The tilt hinge of a monitor stand holds the screen by friction, and this washer is the rubbing part. There is one on each side of the hinge, 200,000 a year in all.

It sits on a 6 mm shaft in a 1 mm gap between two zinc-plated steel faces. The inner face stands still. The outer one is a 2 mm thick ear that tilts with the screen, 13 degrees each way. The washer must turn with the ear and rub only on the inner face. For this the ear has a notch 2.7 mm wide, open at its tip, whose rounded end is centred 7.5 mm from the shaft's axis. At assembly the washer is dropped in edgewise, before the shaft, and should hang in line by itself.

The hinge presses with 845 N, and each washer has to hold 0.75 N m without stick or squeak. A 5 mm pin stands 13.5 mm from the shaft's axis.

Steady friction against plated steel under grease points to phosphor bronze, blanked from 1 mm strip. An outside of 20 mm stays 1 mm clear of the pin, and the bore is 6.25 mm. The pressure is then about 3 MPa. The mean friction radius is 7.2 mm, so 0.75 N m needs a coefficient of 750 / (845 x 7.2) = 0.12, which is reasonable for greased bronze.

To key it to the ear I half-shear a peg, 2.4 mm across and 0.5 mm high, at 7.5 mm from the centre. It costs no extra piece, and the washer hangs by it in the notch while the shaft goes in. The peg takes 0.75 N m / 7.5 mm = 100 N, which is 83 MPa on its side.

Half-shearing leaves a pit in the other face. That face is the one that rubs, so the pit serves as a pocket for grease.

The part in CadQuery (millimetres):

```python
"""Tilt washer."""

import cadquery as cq

WASHER_T, TILT_WASHER_D, PEG_D, PEG_H, PEG_R = 1, 20, 2.4, 0.5, 7.5
SHAFT_D = 6


def washer(outside, bore, thick):
    return cq.Workplane("XY").circle(outside / 2).circle(bore / 2).extrude(thick)


peg = cq.Workplane("XY").center(-PEG_R, 0).circle(PEG_D / 2).extrude(PEG_H)

ring = (
    washer(TILT_WASHER_D, SHAFT_D + 0.25, WASHER_T)
    .union(peg.translate((0, 0, WASHER_T)))
    .cut(peg)
)

result = ring
```
